Bearing for a lift crank on a mower's side rail. Four cranks a machine make 1,200 bushes a year.

Datum: the rail's outer face. The rail is a 50 mm square tube with 2.5 mm walls, crossed by a 22 mm reamed hole. A 15.94 mm steel pin, fixed in the crank, turns in the bush. The crank is a 6 mm plate whose inner face must run 10 mm outside the datum, because a link and its pin's head swing between crank and rail. A washer on the pin's far end turns against whatever stands proudest on the rail's inner side, which is painted.

The crank swings about 82 degrees, slowly. If the deck jams, it pushes with 3.5 kN square to the pin, 13 mm outside the datum. Grit and water are normal; greasing is rare.

Slow swinging under high load with little grease suits phosphor bronze, turned and bored from bar. The load hangs outside the rail, so the bush needs length more than diameter.

It passes through both walls of the rail, pressed in at 22.05 mm, and its collar carries the bearing out towards the crank. Total length is 60.8 mm. The mean pressure is 3,500 / (16 × 60.8) = 3.6 MPa. With the load 3.2 mm beyond the bush's end, the edge sees a little over four times that, about 16 MPa, which bronze bears.

The collar is 30 mm in diameter and 9.8 mm high. It sets the crank 10 mm off the rail with 0.2 mm of play. At the inner end the bush stands 1 mm proud, so the washer turns on bronze and not on the rail's paint. The bore is 16 mm, with chamfers at both ends.

The part in CadQuery (millimetres):

```python
"""Pivot bush."""

import cadquery as cq

RAIL = 50
RAIL_X = 385
RAIL_OUT = RAIL_X + RAIL / 2
PIVOT_D = 16
PIVOT_BUSH_D = 22
CRANK_X = 420


def flanged_bush(bore, d, length, collar, high):
    """A bush that runs from z = 0 to -length under a collar."""
    return (
        cq.Workplane("XY")
        .circle(collar / 2)
        .extrude(high)
        .union(cq.Workplane("XY").circle(d / 2).extrude(-length))
        .faces(">Z")
        .workplane(origin=(0, 0, 0))
        .hole(bore)
        .faces(">Z")
        .edges()
        .chamfer(0.4)
        .faces("<Z")
        .edges(cq.selectors.RadiusNthSelector(0))
        .chamfer(0.4)
        .faces("<Z")
        .edges(cq.selectors.RadiusNthSelector(-1))
        .chamfer(0.6)
    )


result = flanged_bush(PIVOT_D, PIVOT_BUSH_D + 0.05, RAIL + 1, 30, CRANK_X - RAIL_OUT - 0.2)
```
